Design the mount for a small servo motor that lies on top of a robot's elbow and drives the joint below it by belt. Datum: the motor's front face for x, the elbow's flat rim for height, the arm's middle for y.

The motor is 40 mm square and lies backward from its face, with its axis 29.8 mm above the rim. It has a 30 mm pilot and two screws M4 on a 46 mm circle, at 45°. A shim, nominally 1 mm, goes between this part and the rim to tension the belt. The rim is open over 68 mm in the middle; its M4 threads are at x = −25, y = ±41. The pulley's hub starts at x = 6.5. The belt runs at x = 18 and pulls 100 N down. The cover's inside is 53 mm above the rim. 30 a year.

The motor's face is upright and the rim is flat, so one bend does it: 4 mm S235, laser cut, bent and zinc plated.

The leg stands in front of the motor and leaves 2.5 mm to the pulley's hub. It has a 31 mm hole for the pilot and two tapped M4 holes. The motor's underside passes 0.8 mm above the inside of the bend. The leg ends 51.8 mm above the rim with the shim in place.

The foot lies under the motor. Two ears carry it out to y = ±46, so its screws land on the rim beside the opening and a driver passes the motor.

The belt pulls 43 mm in front of those screws: 100 N × 43 mm = 4.3 N m. Each ear, 22 × 4 mm, takes half of that in twist, about 20 MPa.

The part in build123d (millimetres):

```python
"""J4 motor bracket. x = 0 is the leg's front, 4 in front of the motor's face; z = 0 is the foot's underside, a shim of 1 above the rim."""

import math
from typing import NamedTuple
from build123d import *

DOWN = (Align.CENTER, Align.CENTER, Align.MAX)
X, Y, Z = Vector(1, 0, 0), Vector(0, 1, 0), Vector(0, 0, 1)
PITCH = {2.5: 0.45, 3: 0.5, 4: 0.7, 5: 0.8, 6: 1, 8: 1.25, 10: 1.5, 22: 1}  # metric coarse, and the fine thread of a push button
CLEAR = {2.5: 2.9, 3: 3.4, 4: 4.5, 5: 5.5, 6: 6.6, 8: 9, 10: 11}  # clearance holes
CORE = {2.5: 2.05, 3: 2.5, 4: 3.3, 5: 4.2, 6: 5, 8: 6.8, 10: 8.5}  # tap drills


def ring(pcd, count, start=0):
    """Spots evenly spaced on a circle."""
    return [(pcd / 2 * math.cos(a), pcd / 2 * math.sin(a)) for a in (math.radians(start + 360 * k / count) for k in range(count))]


def grid(dx, dy, x=0, y=0):
    """The corners of a rectangle about x, y; two spots if one side is 0."""
    return sorted({(x + i * dx / 2, y + j * dy / 2) for i in (-1, 1) for j in (-1, 1)})


def top(z):
    return Plane((0, 0, z), X, Z)


def right(y):
    """The face y to the right of the middle, spots as (x, z)."""
    return Plane((0, -y, 0), X, -Y)


def front(x):
    """The face at x that looks along +x, spots as (y, z)."""
    return Plane((x, 0, 0), Y, X)


class Holes(NamedTuple):
    """Round cuts into a face. how: drill, tap, ream, spot (flat bottom), mill, bore (H7) or laser. above: how far the metal stands over the face. lead: the chamfer at its mouth."""
    what: str
    how: str
    face: Plane
    spots: list
    d: float
    depth: float
    above: float = 0
    through: bool = False
    lead: float = 0


ELBOW_RISE = 45  # J4's axis above J3


class Reducer(NamedTuple):
    """A closed strain wave unit with its own crossed roller bearing and seals. It seats on z = 0, the output looks up, the input down."""
    name: str
    ratio: int
    rated: float
    peak: float
    efficiency: float
    od: float
    flange: float
    pcd: float
    count: int
    screw: float
    body: float
    depth: float
    out_z: float
    in_z: float
    bore: float
    shaft: float
    out_d: float
    out_pcd: float
    out_count: int
    out_screw: float
    in_d: float
    in_pcd: float
    in_screw: float
    grams: tuple


SW17 = Reducer("hollow unit 17", 50, 16, 34, 0.7, 84, 7, 74, 12, 3, 64, 28.5, 20, 35.5, 19, 24, 54, 40, 12, 3, 32, 25.5, 3, (680, 200, 120))


class Servo(NamedTuple):
    """An AC servo motor with brake and absolute encoder. Its face lies on z = 0, the shaft points up."""
    watts: int
    torque: float
    frame: float
    length: float
    pilot: float
    pcd: float
    count: int
    screw: float
    shaft: float
    reach: float
    key: float
    grams: tuple


SERVO_100 = Servo(100, 0.32, 40, 87, 30, 46, 2, 4, 8, 25, 2, (330, 90, 170, 40))


class Tooth(NamedTuple):
    """An HTD belt's tooth form, and the pulleys that go with it."""
    pitch: float
    width: float
    land: float  # from the pitch line in to the pulley's rim
    back: float
    groove: float
    deep: float
    pulley: float  # length of the pulley on the reducer
    plane: float  # the belt's middle over the motor's face
    motor_teeth: int


HTD3 = Tooth(3, 6, 0.38, 0.84, 2.1, 1.3, 9, 18, 30)
PULLEY_PILOT = 2  # the pulley reaches over the input shaft


class Stage(NamedTuple):
    """A belt from a motor to a reducer's input."""
    tooth: Tooth
    teeth: int
    belt: int

    @property
    def radii(self):
        return [n * self.tooth.pitch / (2 * math.pi) for n in (self.teeth, self.tooth.motor_teeth)]

    @property
    def centres(self):
        r1, r2 = self.radii
        free = self.belt * self.tooth.pitch - math.pi * (r1 + r2)
        return (free + math.sqrt(free ** 2 - 8 * (r1 - r2) ** 2)) / 4

    @property
    def ratio(self):
        return self.teeth / self.tooth.motor_teeth


J4_STAGE = Stage(HTD3, 42, 90)
ELBOW_LID = 96
J4_OUT = 220
J4_SEAT = J4_OUT - SW17.out_z
J4_MOTOR_Z = ELBOW_RISE + J4_STAGE.centres
J4_MOTOR_X = J4_SEAT - SW17.in_z - (HTD3.pulley / 2 - PULLEY_PILOT) - HTD3.plane
BRACKET_T = 4
J4_SHIM = 1  # under the motor's bracket; 0.5 to 1.5 is chosen to tension the belt
J4_BRACKET_SCREWS = grid(0, 82, 119, 0)


def sink(*features):
    """Cuts holes into the part that is being built. A thread stands at its major diameter, with the tap drill's hole beyond it."""
    for f in features:
        with Locations(*[f.face.location * Pos(u, v, f.above) for u, v in f.spots]):
            Cylinder(f.d / 2, f.depth + f.above, align=DOWN, mode=Mode.SUBTRACT)
            if f.how == "tap" and not f.through:
                Cylinder(CORE[f.d] / 2, f.depth + 2 * PITCH[f.d], align=DOWN, mode=Mode.SUBTRACT)
            if f.how == "ream" and not f.through:
                Cylinder(f.d / 2 - 0.1, f.depth + 1, align=DOWN, mode=Mode.SUBTRACT)
            if f.lead:
                Cone(f.d / 2, f.d / 2 + f.lead, f.lead, align=DOWN, mode=Mode.SUBTRACT)


def outline(points, radius=0, face=Plane.XY):
    """A polygon with rounded corners."""
    with BuildSketch(face) as sketch:
        with BuildLine():
            Polyline(*points, close=True)
        make_face()
        if radius:
            fillet(sketch.vertices(), radius)
    return sketch.sketch


def oblong(width, height, radius=0, at=(0, 0), face=Plane.XY):
    with BuildSketch(face) as sketch:
        with Locations(at):
            RectangleRounded(width, height, radius) if radius else Rectangle(width, height)
    return sketch.sketch


class Angle(NamedTuple):
    """Sheet with one bend along y. The foot lies on z = 0 toward -x, the leg's outer face on x = 0. Outlines and holes: the foot's as (x, y), the leg's as (y, z)."""
    thick: float
    foot: list
    leg: list
    foot_holes: list  # (spots, diameter)
    leg_holes: list
    leg_drilled: tuple = ()  # after bending
    leg_windows: tuple = ()  # (spots, (high, wide))

    def solid(self):
        t, bend = self.thick, 2 * self.thick
        half = max(y for x, y in self.foot if x == 0)
        with BuildPart() as angle:
            extrude(outline([(min(x, -bend), y) for x, y in self.foot]), t, dir=Z)
            extrude(outline([(y, max(z, bend)) for y, z in self.leg], face=front(0)), t, dir=-X)
            with BuildSketch(right(0)):
                with Locations((-bend, bend)):
                    Circle(bend)
                    Circle(t, mode=Mode.SUBTRACT)
                    Rectangle(bend, bend, align=(Align.MIN, Align.MAX), mode=Mode.INTERSECT)
            extrude(amount=half, both=True)
            sink(*(Holes("foot", "laser", top(t), spots, d, t) for spots, d in self.foot_holes))
            sink(*(Holes("leg", "laser", front(0), spots, d, t) for spots, d in self.leg_holes), *self.leg_drilled)
            for spots, (high, wide) in self.leg_windows:
                for spot in spots:
                    extrude(oblong(wide, high, 0, spot, front(0)), -t, mode=Mode.SUBTRACT)
        return angle.part


def angle(wide, foot, leg, thick, *holes):
    return Angle(thick, [(-foot, -wide / 2), (0, -wide / 2), (0, wide / 2), (-foot, wide / 2)], [(-wide / 2, 0), (wide / 2, 0), (wide / 2, leg), (-wide / 2, leg)], *holes)


J4_BRACKET_X = J4_MOTOR_X + BRACKET_T
J4_MOTOR_RISE = J4_MOTOR_Z - ELBOW_LID - J4_SHIM
J4_BRACKET = Angle(BRACKET_T, [(-34, -46), (-12, -46), (-12, -24), (0, -24), (0, 24), (-12, 24), (-12, 46), (-34, 46)],
                   [(-24, 0), (24, 0), (24, J4_MOTOR_RISE + 17), (18, J4_MOTOR_RISE + 22), (-18, J4_MOTOR_RISE + 22), (-24, J4_MOTOR_RISE + 17)],
                   [([(x - J4_BRACKET_X, y) for x, y in J4_BRACKET_SCREWS], CLEAR[4])], [([(0, J4_MOTOR_RISE)], SERVO_100.pilot + 1)],
                   [Holes("motor screws", "tap", front(0), [(u, v + J4_MOTOR_RISE) for u, v in ring(SERVO_100.pcd, 2, 45)], 4, BRACKET_T, through=True)])

result = J4_BRACKET.solid()
```
